Between a servo motor in a robot's forearm and the gears of its wrist runs a shaft at 4,200 rpm with 2.8 N m at peak. From the motor's flange face, a keyed 11 mm coupling hub grips it from 28 to 43 mm, a 20 x 28 x 4 mm lip seal sits in the forearm's front wall at 106 to 110 mm, a 20 x 32 x 7 mm ball bearing at 110.5 to 117.5 mm, and a 51-tooth gear of module 0.8 has its face at 132 to 142 mm, with its axis 27.2 mm away and a 3:1 reduction. The shaft goes in from the front with its bearing on and the seal already in place, has grease on the gear side and a dry motor room behind, must end before 146 mm, and is needed 1,000 times a year.

A 3:1 reduction needs 17 teeth. At module 0.8 their root is 11.6 mm across, too small to bore and key safely, so the pinion is cut on the shaft itself.

The diameters fall toward the tail, because the shaft passes through the seal: 20 mm for track and bearing, 19 mm behind them, and 11 mm with a key seat in the coupling. A 21.4 mm collar in front stops the bearing.

Between collar and teeth the shaft is necked to 11.4 mm, just under the tooth roots, for 13 mm, so the hob can run out. The 440 N tooth load acts 18 mm from the collar and gives 55 MPa there.

It is turned from 16MnCr5 against a centre, milled and hobbed, then case-hardened from track to teeth. The track and bearing seat are ground last.

The model, in FreeCAD:

```python
"""J5 drive shaft."""

import FreeCAD as App
import Part
from FreeCAD import Vector
from math import acos, cos, degrees, radians, sin, tan

LEAD = 0.5
MOTOR_SHAFT = 11
MODULE, PINION, BACKLASH = 0.8, 17, 0.04
TIGHT = 0.02
FOREARM_FRONT = 668
WRIST_MOTOR_X = 545
THRUST_X = 694


def polar(r, angle):
    return r * cos(radians(angle)), r * sin(radians(angle))


def half_section(points):
    """Corners (diameter, z) or (diameter, z, chamfer) of a turned section, as (radius, z) with the chamfers cut."""
    corners = [(Vector(p[0] / 2, p[1], 0), p[2] if len(p) > 2 else 0) for p in points]
    out = []
    for (a, _), (b, size), (c, _) in zip(corners[-1:] + corners, corners, corners[1:] + corners[:1]):
        out += [b + (a - b).normalize() * size, b + (c - b).normalize() * size] if size else [b]
    return [(p.x, p.y) for p in out]


def turned(points):
    """Revolves a turned section about the z axis."""
    # drawn on the -x side, so that the seam falls in a gap between the teeth
    corners = [Vector(-r, 0, z) for r, z in half_section(points)]
    section = Part.Face(Part.makePolygon(corners + corners[:1]))
    return section.revolve(Vector(0, 0, 0), Vector(0, 0, 1), 360)


def spline(points):
    curve = Part.BSplineCurve()
    curve.interpolate(points)
    return curve.toShape()


def cut_teeth(shape, module, teeth, z0, z1):
    """Cuts the gaps between 20 degree involute teeth; the first tooth lies on +x."""
    pitch, root, tip = module * teeth / 2, module * (teeth / 2 - 1.25), module * (teeth / 2 + 1.2)
    base = pitch * cos(radians(20))

    def involute(r):
        pressure = acos(min(base / r, 1))
        return degrees(tan(pressure) - pressure)

    half = 90 / teeth + degrees(BACKLASH * module / 2 / pitch) - involute(pitch)
    radii = [base + (tip - base) * k / 4 for k in range(5)]
    one, other = ([Vector(*polar(r, 180 / teeth + side * (half + involute(r))), 0) for r in radii] for side in (1, -1))
    feet = [other[0], other[0] * (root / base), one[0] * (root / base), one[0]]
    gap = Part.Face(Part.Wire([
        spline(one),
        Part.makeLine(one[-1], other[-1]),
        spline(other),
        *(Part.makeLine(a, b) for a, b in zip(feet, feet[1:])),
    ]))
    gap.translate(Vector(0, 0, z0))
    cutter = gap.extrude(Vector(0, 0, z1 - z0))
    axis = Vector(0, 0, 1)
    return shape.cut([cutter.rotated(Vector(0, 0, 0), axis, 360 * i / teeth) for i in range(teeth)])


KEY = (4, 4, 12)  # DIN 6885 A, by the shaft


def key_seat(shaft, z):
    """The pocket of a key, on the +x side of a shaft."""
    width, height, length = KEY
    x, r, end = shaft / 2 - 0.6 * height, width / 2, (length - width) / 2
    outline = Part.Wire([
        Part.LineSegment(Vector(x, -r, z - end), Vector(x, -r, z + end)).toShape(),
        Part.Arc(Vector(x, -r, z + end), Vector(x, 0, z + end + r), Vector(x, r, z + end)).toShape(),
        Part.LineSegment(Vector(x, r, z + end), Vector(x, r, z - end)).toShape(),
        Part.Arc(Vector(x, r, z - end), Vector(x, 0, z - end - r), Vector(x, -r, z - end)).toShape(),
    ])
    return Part.Face(outline).extrude(Vector(shaft, 0, 0))


def tip_d(module, teeth):
    return module * (teeth + 2)


PINION_TIP = tip_d(MODULE, PINION)
SHAFT_SUNK = 5.5  # the bearing stands back from the forearm's end, which leaves the hob its run-out
SHAFT_SHOULDER, SHAFT_END, COUPLING, TAIL, TAIL_KEY = FOREARM_FRONT - SHAFT_SUNK - WRIST_MOTOR_X, THRUST_X - 6 - WRIST_MOTOR_X, (11, 43), 28, 36
SHAFT_SEAT, SHAFT_TRACK, SHAFT_TEETH = 20 + TIGHT / 2, SHAFT_SHOULDER - 11.5, SHAFT_END - 11  # one diameter for the seal and the bearing
SHAFT_NECK = 11.4  # just under the roots of the teeth

drive_shaft_section = [
    (0, TAIL),
    (MOTOR_SHAFT - TIGHT, TAIL, LEAD),
    (MOTOR_SHAFT - TIGHT, COUPLING[1] + 1),
    (19, COUPLING[1] + 1, LEAD),
    (19, SHAFT_TRACK - 2),
    (SHAFT_SEAT, SHAFT_TRACK),
    (SHAFT_SEAT, SHAFT_SHOULDER),
    (21.4, SHAFT_SHOULDER),
    (21.4, SHAFT_SHOULDER + 1.2),
    (SHAFT_NECK, SHAFT_SHOULDER + 1.2),
    (SHAFT_NECK, SHAFT_TEETH),
    (PINION_TIP, SHAFT_TEETH),
    (PINION_TIP, SHAFT_END, 0.3),
    (0, SHAFT_END),
]

shaft = turned(drive_shaft_section)
shaft = shaft.cut(key_seat(MOTOR_SHAFT, TAIL_KEY))
shaft = cut_teeth(shaft, MODULE, PINION, SHAFT_TEETH, SHAFT_END)

result = shaft
Part.show(result)
```
